Design the forked end of a welding robot's forearm. It carries the wrist between two prongs, and two motors.

Origin: centre of the joint face to the forearm; x forward, y across, z up.
- Joint: 92 mm recess in the forearm, 4 mm deep; four M8 at 65 mm radius, at 42, −46, 138 and 226°.
- A 50 mm cable way on the axis; its 55 mm liner ends at x = 4.
- Wrist axis at x = 379, z = 0. The wrist is 132 mm wide and swings within 111 mm.
- At y = +76: reducer, 76 mm pilot, eight M3 on 84 mm.
- At y = −75: centre of a 65 × 85 × 10 bearing, free to slide.
- Motors, 40 mm square and up to 126 mm long, lie across at x = 65 and 119, z = 60. Their 78 × 44 mm plates seat at y = +76 and −76, in that order, each on four M4 at 62 × 24 mm.
- Belts run outside y = ±86, under covers.
- The motors' leads arrive through an 18 mm hole in the forearm's end, at y = 0, z = 57.

Peaks: 51 N m about the wrist axis, 68 N m about x. 1,500 a year.

The fork hangs far out on the arm, so it is A356 aluminium, sand cast. Two cores form the gap between the prongs and the motor room.

The prongs stand 136 mm apart, 2 mm clear of the wrist on each side. Each is a 10 mm web with a rim about 15 mm wide, out to y = ±94. Round the wrist axis a 92 mm seat is bored into the rim and leaves it 7 mm wide. The rim stiffens the prong, walls in the belt and gives the cover a face to seal on.

Both motors lie above the cable way, one entering from each side, so the two fit within the width. The way is bored 51 mm, with a wider seat that leaves the liner 3 mm to grow when warm.

The reducer locates the wrist. The bearing opposite slides in its finer bore, with an O-ring in a groove to stop its outer ring creeping. A 3 mm spigot centres the fork on the forearm.

CAD program (CadQuery, mm):

```python
"""Fork. The centre of its joint face lies at x = 703, not at the origin; y and z are as in the brief."""

import math
import cadquery as cq


def polar(radius, angle, at=(0, 0)):
    return at[0] + radius * math.cos(math.radians(angle)), at[1] + radius * math.sin(math.radians(angle))


def oblong(width, height, radius, at=(0, 0)):
    a, b = width / 2 - radius, height / 2 - radius
    return [(at[0] + i * a, at[1] + k * b, radius) for i, k in ((-1, -1), (1, -1), (1, 1), (-1, 1))]


UPPER_ARM = 1082
BORE, LINER_D, LINER_PLAY = 50, 55, 0.4
DRAFT, STOCK = 1.5, 3
PILOT_PLAY = 0.04
PITCH = {4: 0.7, 8: 1.25}
B_BEARING = (65, 85, 10)
O_RING_GROOVE = (1.5, 2.8)

FORK_X = 703
NECK_PILOT = 92
NECK_BOLTS = [polar(65, a) for a in (42, -46, 138, 226)]  # uneven, so that the fork fits one way only
WRIST_LEAD_Z = 57
PRONG = [(740, 18, 28), (816, -177, -180), (1012, -99, -60), (UPPER_ARM, 0, 55), (1062, 120, -62), (850, -2, 100), (736, 78, 22)]
FORK_DRAFT, FORK_GAP_Y, PRONG_SEAT_Y, PRONG_FLOOR_Y, PRONG_RIM_Y, PRONG_RIM = 1.1, 68, 76, 78, 94, 16.5
PRONG_SCREWS = [(721, 28), (777, 8), (864, 6), (955, -15), (1029, -32), (1040, 52), (947, 71), (852, 89), (771, 90), (724, 83)]
B_MOTOR_AT, T_MOTOR_AT, B_AXIS = (768, 60), (822, 60), (UPPER_ARM, 0)
PLATE_SLOTS = [(a, b) for a in (-31, 31) for b in (-12, 12)]
B_RING_D = 90
B_PILOT = 76
B_BEARING_Y = -70
B_BOSS_Y, B_CREEP_RING_Y = B_BEARING_Y - B_BEARING[2], B_BEARING_Y - B_BEARING[2] / 2


def on(level):
    """The plane across y at that level; it looks toward -Y."""
    return cq.Workplane("XZ", origin=(0, level, 0))


def contour(plane, circles, inset=0):
    """The outline of the tangents round circles (x, y, radius), listed anticlockwise."""
    circles = [(x, y, r - inset) for x, y, r in circles]
    pairs = list(zip(circles, circles[1:] + circles[:1]))
    normals = [math.degrees(math.atan2(b[1] - a[1], b[0] - a[0]) + math.asin((a[2] - b[2]) / math.dist(a[:2], b[:2]))) - 90 for a, b in pairs]
    outline = plane.moveTo(*polar(circles[0][2], normals[-1], circles[0]))
    for (a, b), before, after in zip(pairs, normals[-1:] + normals, normals):
        sweep = (after - before) % 360 if a[2] > 0 else -((before - after) % 360)
        outline = (
            outline
            .threePointArc(polar(a[2], before + sweep / 2, a), polar(a[2], after, a))
            .lineTo(*polar(b[2], after, b))
        )
    return outline.close()


def pad(circles, start, end, taper, inset=0):
    """An outline, drawn in x and z, extruded along y with draft."""
    lean = abs(end - start) * math.tan(math.radians(taper))
    near = contour(on(start), circles, inset).val()
    far = contour(on(end), circles, inset + lean).val()
    return cq.Workplane(obj=cq.Solid.makeLoft([near, far], True))


def pillow(circles, high, taper=DRAFT):
    """Two pads, back to back on the parting."""
    half = pad(circles, 0, high, taper)
    return half.union(half.mirror("XZ"))


def cross_section(x, y0, y1, z0, z1, power, slope):
    """A superellipse across x whose halves lean in from the middle by slope."""
    y, half, edges = (y0 + y1) / 2, (y1 - y0) / 2, []
    for high in (z1, z0):
        lean = min(slope * abs(high), 0.6 * half)
        turns = [k * math.pi / 400 for k in range(401)]
        rise = [abs(math.sin(t)) ** (2 / power) if 0 < k < 400 else 0 for k, t in enumerate(turns)]
        fine = [cq.Vector(x, y + (half - lean * r) * math.copysign(abs(math.cos(t)) ** (2 / power), math.cos(t)), high * r) for t, r in zip(turns, rise)]
        run = [0]
        for a, b in zip(fine, fine[1:]):
            run.append(run[-1] + (b - a).Length)
        points = [fine[0]]
        for k in range(1, 12):
            s = run[-1] * k / 12
            i = sum(r <= s for r in run) - 1
            points.append(fine[i] + (fine[i + 1] - fine[i]) * ((s - run[i]) / (run[i + 1] - run[i])))
        points.append(fine[-1])
        ways = [cq.Vector(0, -lean, way * high).normalized() * (run[-1] / 12) for way in (1, -1)]
        edges.append(cq.Edge.makeSpline(points, tangents=ways, parameters=list(range(13)), scale=False))
    return cq.Wire.assembleEdges(edges)


def lofted(rows, count=20):
    """A smooth solid through rows, which are first spaced evenly on curves that do not overshoot."""
    steps = [math.hypot(b[0] - a[0], max(abs(v - u) for u, v in zip(a[1:5], b[1:5]))) for a, b in zip(rows, rows[1:])]
    rates = [[(v - u) / h for u, v in zip(a, b)] for a, b, h in zip(rows, rows[1:], steps)]
    slopes = [rates[0], *([2 * p * q / (p + q) if p * q > 0 else 0 for p, q in zip(a, b)] for a, b in zip(rates, rates[1:])), rates[-1]]
    wires = []
    for i in range(count):
        s, k = i * sum(steps) / (count - 1), 0
        while k < len(steps) - 1 and s > steps[k]:
            s, k = s - steps[k], k + 1
        t, h = s / steps[k], steps[k]
        r = [(1 + 2 * t) * (1 - t) ** 2 * a + t * (1 - t) ** 2 * h * p + t * t * (3 - 2 * t) * b + t * t * (t - 1) * h * q
             for a, b, p, q in zip(rows[k], rows[k + 1], slopes[k], slopes[k + 1])]
        wires.append(cross_section(*r, math.tan(math.radians(2))))
    return cq.Workplane(obj=cq.Solid.makeLoft(wires))


def tapped(plane, spots, size, depth):
    """Tapped holes that run from the plane along its normal."""
    core, deep = (size - PITCH[size]) / 2, depth + 2 * PITCH[size]
    tool = (
        cq.Workplane("XZ")
        .polyline([(0, 0), (0, deep + core * math.tan(math.radians(20))), (core, deep), (core, depth), (size / 2, depth), (size / 2, 0)])
        .close()
        .revolve(360, (0, 0, 0), (0, 1, 0))
        .val()
    )
    return plane.pushPoints(spots).eachpoint(lambda loc: tool.moved(loc), True)


def zero_mark(level, y):
    """A drilled dot that faces its fellow when the joint is at zero. The pair gives the motor's turn, and the encoder the rest."""
    return (
        cq.Workplane("XY", origin=(0, y, 0))
        .polyline([(level + 1.5, 0), (level + 1.5, 1.5), (level - 1, 1.5), (level - 1 - 1.5 * math.tan(math.radians(20)), 0)])
        .close()
        .revolve(360, (0, 0, 0), (1, 0, 0))
    )


def creep_groove(bearing, middle, at):
    """A shaft's second bearing slides in its seat as the aluminium warms; an O-ring in this groove keeps its outer ring from creeping."""
    depth, width = O_RING_GROOVE
    return on(middle + width / 2).moveTo(*at).circle(bearing[1] / 2 + depth).extrude(width)


def prong_cuts(motor, pivot):
    """The gasket face of the +Y prong, and the seat of the motor that drives its belt."""
    rim = on(PRONG_RIM_Y).moveTo(924, 22).rect(436, 164).extrude(-(STOCK + 1))
    cover_screws = tapped(on(PRONG_RIM_Y), PRONG_SCREWS, 4, 8)
    plate_seat = on(PRONG_RIM_Y).moveTo(*motor).rect(81, 47).extrude(PRONG_RIM_Y - PRONG_SEAT_Y).edges("|Y").fillet(6)
    motor_way = on(PRONG_SEAT_Y).moveTo(*motor).rect(48, 44).extrude(14.5).edges("|Y").fillet(6)
    plate_screws = tapped(on(PRONG_SEAT_Y), [(motor[0] + a, motor[1] + b) for a, b in PLATE_SLOTS], 4, 8)
    pivot_seat = on(PRONG_RIM_Y).moveTo(*B_AXIS).circle(B_RING_D / 2 + 1).extrude(PRONG_RIM_Y - abs(pivot))
    return rim.union(cover_screws).union(plate_seat).union(motor_way).union(plate_screws).union(pivot_seat)


def fork_skin():
    top = PRONG_RIM_Y + STOCK
    root = (
        lofted([(692, -74, 74, -74, 74, 2), (712, -76, 76, -77, 75, 2), (750, -87, 87, -76, 75, 2.2), (800, -92, 92, -72, 72, 2.4)], 10)
        .rotate((0, 0, 0), (1, 0, 0), 90)
        .intersect(pillow([(701, -90, 5), (706, -90, 5), (806, -54, -62), (820, 14, 5), (820, 90, 5), (701, 90, 5)], top))
    )
    belt_room = pad(PRONG, top, PRONG_FLOOR_Y, 2, PRONG_RIM).faces("<Y").edges().fillet(2)
    # boss of the B bearing
    boss = on(-PRONG_SEAT_Y).moveTo(*B_AXIS).circle(B_RING_D / 2 + 4).extrude(-PRONG_SEAT_Y - B_BOSS_Y + STOCK, taper=3)
    return (
        pillow(PRONG, top, FORK_DRAFT)
        .union(root)
        .cut(belt_room)
        .cut(belt_room.mirror("XZ"))
        .union(boss)
    )


def fork_gap():
    """The torch cable's room between the prongs and under the motors."""
    width = 2 * FORK_GAP_Y
    prongs = cq.Workplane("XY", origin=(1039, 0, -110)).slot2D(222 + width, width).extrude(240)
    motors = cq.Workplane("XY", origin=(902, 0, -110)).slot2D(196 + width, width).extrude(140).faces(">Z").edges().fillet(18)
    neck = (
        contour(cq.Workplane("YZ", origin=(722, 0, 0)), [(0, -2, 54), (34, 10, 18), (-34, 10, 18)])
        .extrude(830 - 722)
        .faces("<X").edges().fillet(10)
    )
    way = cq.Workplane("YZ", origin=(660, 0, 0)).circle(BORE / 2 - STOCK).extrude(70)
    return prongs.union(motors).union(neck).union(way)


def fork_motor_room():
    return (
        cq.Workplane("XY")
        .box(853 - 722, 124, 91 - 36)
        .edges("|Y").fillet(8)
        .faces("<Y or >Y").edges().fillet(4)
        .translate(((722 + 853) / 2, 0, (36 + 91) / 2))
        .union(pad(oblong(44, 40, 8, B_MOTOR_AT), 55, 125, DRAFT))
        .union(pad(oblong(44, 40, 8, T_MOTOR_AT), -55, -125, DRAFT))
    )


fork = fork_skin().cut(fork_gap()).cut(fork_motor_room())

# +Y prong, with the reducer's pilot and screws
reducer_pilot = (
    cq.Workplane("XY", origin=(UPPER_ARM, 0, 0))
    .polyline([
        (0, PRONG_SEAT_Y), (B_PILOT / 2 + 0.5, PRONG_SEAT_Y), (B_PILOT / 2, PRONG_SEAT_Y - 0.5),
        (B_PILOT / 2, PRONG_SEAT_Y - 8.5), (0, PRONG_SEAT_Y - 8.5),
    ])
    .close()
    .revolve(360, (0, 0, 0), (0, 1, 0))
)
reducer_screws = (
    cq.Workplane("XZ", origin=(UPPER_ARM, PRONG_SEAT_Y, 0))
    .polarArray(42, 0, 360, 8)
    .circle(1.5)
    .extrude(9)
)
fork = fork.cut(prong_cuts(B_MOTOR_AT, PRONG_SEAT_Y)).cut(reducer_pilot).cut(reducer_screws)

# -Y prong, with the bearing seat and its O-ring groove
bearing_seat = (
    cq.Workplane("XY", origin=(UPPER_ARM, 0, 0))
    .polyline([
        (0, B_BOSS_Y), (B_BEARING[1] / 2 + 0.5, B_BOSS_Y), (B_BEARING[1] / 2, B_BOSS_Y + 0.5),
        (B_BEARING[1] / 2, -FORK_GAP_Y + 0.5), (0, -FORK_GAP_Y + 0.5),
    ])
    .close()
    .revolve(360, (0, 0, 0), (0, 1, 0))
)
fork = (
    fork
    .cut(prong_cuts(T_MOTOR_AT, B_BOSS_Y).mirror("XZ"))
    .cut(bearing_seat)
    .cut(creep_groove(B_BEARING, B_CREEP_RING_Y, B_AXIS))
)

# joint face, with its spigot, bore and liner seat
SPIGOT_X = FORK_X - 3
spigot_face = cq.Workplane("YZ", origin=(SPIGOT_X, 0, 0)).rect(156, 156).extrude(-(STOCK + 3))
root_face = cq.Workplane("YZ", origin=(SPIGOT_X, 0, 0)).circle(80).circle((NECK_PILOT - PILOT_PLAY) / 2).extrude(3)
bore_r, liner_r = (BORE + 1) / 2, (LINER_D + LINER_PLAY) / 2
bore = (
    cq.Workplane("XY", origin=(SPIGOT_X, 0, 0))
    .polyline([(0, 0), (0, liner_r + 1), (1, liner_r), (10, liner_r), (10, bore_r), (28.5, bore_r), (28.5, 0)])
    .close()
    .revolve(360, (0, 0, 0), (1, 0, 0))
)
neck_bolts = tapped(cq.Workplane("YZ", origin=(FORK_X, 0, 0)), NECK_BOLTS, 8, 13)
lead_hole = cq.Workplane("YZ", origin=(FORK_X, 0, 0)).moveTo(0, WRIST_LEAD_Z).circle(9).extrude(23)
fork = (
    fork
    .cut(spigot_face)
    .cut(root_face)
    .cut(bore)
    .cut(neck_bolts)
    .cut(lead_hole)
    .cut(zero_mark(UPPER_ARM + 53.5, FORK_GAP_Y + 4))
)

result = fork
```
